- Holds an optical encoder's spindle and boards in line behind a motor. 20,000 a year.
- Datum: its seat on three posts; rearward positive.
- Posts: M3 threads on a 73 mm circle at 15°, 150° and 270°, with a centring recess 67 across and 3 deep. It must turn a few degrees there for setting.
- Spindle: two 6 x 15 x 5 bearings, 2 apart, from -6.5 to 5.5, with outer rings glued in. A 10 mm shaft step starts at 6.2.
- Glass disc, 44 across, underside at 7.4.
- Detector board, 0.8 thick, underside at 5.3: two 2.5 mm dowels at (±10.5, -16), M2 at (-9.5, -23.5) and (0, -26). Pins stick out 0.7 below it.
- Main board, 60 across, at 11.5: four M2.5 on a 52 circle, the first at 45°. A dust ring hangs from its edge round the deck, down to 2.7; its foot is 60.45 across inside and 62.85 outside.
- The cover around it is 84 mm across inside.

What counts is that spindle, detector and posts share one axis. The housing is therefore one A380 casting, and its spigot, seat and bearing bore are turned in one chucking.

The 66.96 mm spigot, 2 long, centres in the recess with 0.04 of play. Three ears, 2.5 thick, carry slots 4 wide that let the housing turn by more than 4° each way.

The hub is 22 across, with a 15.025 bore that leaves a film for the glue. It goes right through to a shoulder at 5.5, so both bearings sit in one bore. The lip above is open to about 12.4, clear of the 10 mm step.

The deck's top is at 3.5, and small pads raise the detector board to 5.3. Its pins stay 1.1 mm off the metal. The dowel holes are 0.015 under size, so the dowels stay in the housing and the board lifts off. Four posts to 11.5 carry the main board and pass the disc's edge by about 1 mm.

CAD program (CadQuery, mm):

```python
"""Encoder housing."""

import math
import cadquery as cq

STOCK = 0.5  # on the faces of castings that are machined
INNER_DRAFT = 3
POCKET_DRAFT = 5
WEB = 3
ENCODER_BEARING = (6, 15, 5)
ENCODER_WAVE = (12, 14.8, 0.2, 2)  # 2.6 high when free; it gives 14 N
POST_CIRCLE = 73
POST_ANGLES = (15, 150, 270)  # uneven, so that the encoder fits one way only
REGISTER_D = 67
HOUSING_SPIGOT, HOUSING_EAR_T, DECK, PAD, PAD_D = 2, 2.5, 3.5, 5.3, 5.2
HUB_D, HUB_FACE, HUB_TOP, HUB_LIP_D = 22, -6.5, 6.7, 12.5
BEARING_SPACER = (6.1, 8.4, ENCODER_WAVE[3])  # between the inner rings; the wave washer pushes the outer rings apart
BEARING_PITCH = ENCODER_BEARING[2] + BEARING_SPACER[2]
HUB_SHOULDER = HUB_FACE + BEARING_PITCH + ENCODER_BEARING[2]
PHASING_CIRCLE, PHASING_ARC, PHASING_SLOT = POST_CIRCLE + 0.6, 8, 4
BOARD_D = 60
BOARD_AT = 11.5
BOARD_CIRCLE = 52
BOARD_THREAD = 5.5
DETECTOR_SCREWS = [(-9.5, -23.5), (0, -26)]
DETECTOR_PINS = [(-10.5, -16), (10.5, -16)]
PIN_D = 2.5
PIN_FIT = 0.015
TAP_DRILL = {2: 1.6, 2.5: 2.05, 3: 2.5, 4: 3.3, 5: 4.2, 6: 5}
DRILL_PAST = 2.5  # a blind hole is drilled so much deeper than its thread


def around(circle, angles):
    """Places on a circle at these angles, each turned to face outward."""
    return [cq.Location((0, 0, 0), (0, 0, 1), angle) * cq.Location((circle / 2, 0, 0)) for angle in angles]


def turned(corners):
    """A solid revolved about Z. A corner is (diameter, z), followed by "C" or "R" and a size where it is chamfered or rounded."""
    points = [(d / 2, z) for d, z, *_ in corners]
    section = cq.Sketch().polygon(points + points[:1])
    for d, z, *edge in corners:
        if edge:
            corner = section.reset().vertices(cq.selectors.NearestToPointSelector((d / 2, z, 0)))
            section = corner.chamfer(edge[1]) if edge[0] == "C" else corner.fillet(edge[1])
    return cq.Workplane("XZ").placeSketch(section.reset()).revolve(360, (0, 0), (0, 1))


def cone(d, start, end, draft):
    """A drafted boss or core pin, d across at z = start, that narrows toward z = end."""
    height = abs(end - start)
    return cq.Solid.makeCone(
        d / 2,
        d / 2 - height * math.tan(math.radians(draft)),
        height,
        cq.Vector(0, 0, start),
        cq.Vector(0, 0, 1 if end > start else -1),
    )


def tapped(d, depth):
    """What drill and tap take out under z = 0 for a blind thread."""
    core, drilled = TAP_DRILL[d], depth + DRILL_PAST
    return turned([(0, 0), (d, 0), (d, -depth), (core, -depth), (core, -drilled),
                   (0, -drilled - core / 2 * math.tan(math.radians(20)))])


HOUSING_D = REGISTER_D - 0.04
HOUSING_EAR = (13.6, 14)
HUB_BORE = ENCODER_BEARING[1] + 0.025  # the outer rings are bonded in
HUB_SEAT = [(HUB_D + 2, HUB_FACE), (HUB_BORE, HUB_FACE, "C", 0.3), (HUB_BORE, HUB_SHOULDER), (HUB_LIP_D - 0.6, HUB_SHOULDER)]


def phasing_slot():
    """One curved slot, centred on the X axis."""
    r, w = PHASING_CIRCLE / 2, PHASING_SLOT / 2
    c, s = math.cos(math.radians(PHASING_ARC / 2)), math.sin(math.radians(PHASING_ARC / 2))
    inner, outer = r - w, r + w
    tip = (r * c - w * s, r * s + w * c)
    return (
        cq.Workplane("XY")
        .moveTo(inner * c, -inner * s)
        .threePointArc((inner, 0), (inner * c, inner * s))
        .threePointArc(tip, (outer * c, outer * s))
        .threePointArc((outer, 0), (outer * c, -outer * s))
        .threePointArc((tip[0], -tip[1]), (inner * c, -inner * s))
        .close()
        .extrude(HOUSING_EAR_T)
    )


def housing_casting():
    board_boss, pad = cone(6.2, DECK, BOARD_AT, 2), cone(PAD_D, DECK, PAD, POCKET_DRAFT)
    ear = cq.Sketch().rect(*HOUSING_EAR).vertices().fillet(3).reset()
    plan = (
        cq.Sketch()
        .circle(REGISTER_D / 2 + STOCK)
        .push(around(POST_CIRCLE - 4, POST_ANGLES))
        .each(lambda place: ear.moved(place))
        .reset()
        .clean()
    )
    return (
        cq.Workplane("XY", origin=(0, 0, -STOCK))
        .placeSketch(plan)
        .extrude(HOUSING_EAR_T + STOCK, taper=INNER_DRAFT)
        .union(cq.Workplane(obj=cone(BOARD_D + 0.2, HOUSING_EAR_T, DECK, POCKET_DRAFT)))
        .union(cq.Workplane(obj=cone(REGISTER_D + 0.9, -STOCK, -HOUSING_SPIGOT, INNER_DRAFT)))
        .cut(turned([(0, -HOUSING_SPIGOT), (61, -HOUSING_SPIGOT), (60.4, DECK - WEB, "R", 1), (0, DECK - WEB)]))
        .union(turned([(0, HUB_FACE - STOCK), (HUB_D - 0.6, HUB_FACE - STOCK), (HUB_D, DECK - WEB, "R", 1), (HUB_D + 4, DECK - WEB), (HUB_D + 4, DECK),
                       (HUB_D - 1, DECK), (HUB_D - 1.6, HUB_TOP), (0, HUB_TOP)]))
        .cut(turned([(0, HUB_FACE - STOCK), (14.5, HUB_FACE - STOCK), (13.3, HUB_SHOULDER - STOCK), (HUB_LIP_D, HUB_SHOULDER - STOCK),
                     (HUB_LIP_D - 0.2, HUB_TOP), (0, HUB_TOP)]))
        .union(cq.Workplane("XY").polarArray(BOARD_CIRCLE / 2, 45, 360, 4).eachpoint(lambda place: board_boss.moved(place)))
        .union(cq.Workplane("XY").pushPoints(DETECTOR_SCREWS + DETECTOR_PINS).eachpoint(lambda place: pad.moved(place)))
    )


thread = tapped(2.5, BOARD_THREAD).translate((0, 0, BOARD_AT)).val()
housing = (
    housing_casting()
    .cut(turned([(HOUSING_D, -HOUSING_SPIGOT), (HOUSING_D, 0), (100, 0), (100, -HOUSING_SPIGOT)]))
    .cut(turned(HUB_SEAT + [(HUB_SEAT[-1][0], -10), (HUB_SEAT[0][0], -10)]))
)
for angle in POST_ANGLES:
    housing = housing.cut(phasing_slot().rotate((0, 0, 0), (0, 0, 1), angle))
housing = housing.cut(
    cq.Workplane("XY").polarArray(BOARD_CIRCLE / 2, 45, 360, 4).eachpoint(lambda place: thread.moved(place))
)
for places, hole in ((DETECTOR_SCREWS, 2), (DETECTOR_PINS, PIN_D - PIN_FIT)):
    housing = housing.cut(cq.Workplane("XY").pushPoints(places).circle(hole / 2).extrude(PAD))

result = housing
```
